- A drone arm folds between two carbon plates 32 mm apart. Two vertical screws hold it, and this part lines a screw's way through the arm from one side; an identical one comes from the other side.
- Arm: a 30 mm carbon tube with a 1 mm wall and 6 mm cross holes, round a plastic core with a 5.9 mm hole in line.
- Screw: plain shank, 4.24 mm.
- Plates: for each screw a round 4.3 mm hole in the lower one, and an oval of 5.96 by 4.3 mm in the upper one.
- The pair must carry the clamping force, so that the tube's wall does not. A knob at 1 N m gives about 1,250 N.
- With the knob slack, the arm turns by hand with 0.2 mm of total play between the plates.
- Rotor thrust adds up to 198 N against one plate.
- The arm is slid in sideways between the plates at assembly.
- Outdoors, always touching carbon; 48,000 a year.

Carbon corrodes aluminium and plain steel in the wet, so the bush is stainless 304. At 48,000 a year a small flanged sleeve is cold headed.

The shank is 15.05 mm long. A pair measures 30.1 mm and meets inside the 30 mm tube, so the clamping force runs through steel. The sleeve is 5.95 mm outside and 4.3 mm inside, 13.3 mm² of section, and 8.0 mm² at the tapered end where two meet: 1,250 N gives 157 MPa there, under the steel's yield. It presses into the core with 0.05 mm of interference and passes the tube's wall freely.

The flange is 10 mm across and 0.85 mm thick. Two flanges and the shanks make 31.8 mm, which leaves the 0.2 mm of play. Its flat face bears on the lower plate with about 34 mm²: 37 MPa when clamped. The upper plate's oval leaves 30.2 mm²: 41 MPa when clamped, and up to 48 MPa with the rotor's 198 N on top. The rim is bevelled by 0.9 mm to lead the arm in between the plates, and the shank's end is tapered to start the press.

The model, in CadQuery:

```python
"""Root bush. Two meet in the middle of the tube, so that a root screw clamps through steel and not through the tube's wall. The flange is the thrust face
of the fold, and its bevel leads it in between the plates. The shank is knurled, and drawn plain"""

import cadquery as cq

PLATE_GAP = 32
M4_HOLE = 4.3
ARM_D = 30
BUSH_D = 5.95
BUSH_FLANGE_D = 10
BUSH_L, FOLD_PLAY = ARM_D / 2 + 0.05, 0.2  # the arm swings with this play between the plates, and its knobs draw them shut on it
BUSH_FLANGE_T = (PLATE_GAP - FOLD_PLAY) / 2 - BUSH_L


def bush_profile():
    bore, shank, flange, top = M4_HOLE / 2, BUSH_D / 2, BUSH_FLANGE_D / 2, BUSH_FLANGE_T
    return [(bore, -BUSH_L), (shank - 0.3, -BUSH_L), (shank, -BUSH_L + 0.6), (shank, 0), (flange, 0), (flange, top - 0.45), (flange - 0.9, top), (bore + 0.3, top), (bore, top - 0.3)]


profile = bush_profile()

result = cq.Workplane("XZ").polyline(profile).close().revolve(360, (0, 0), (0, 1))
```
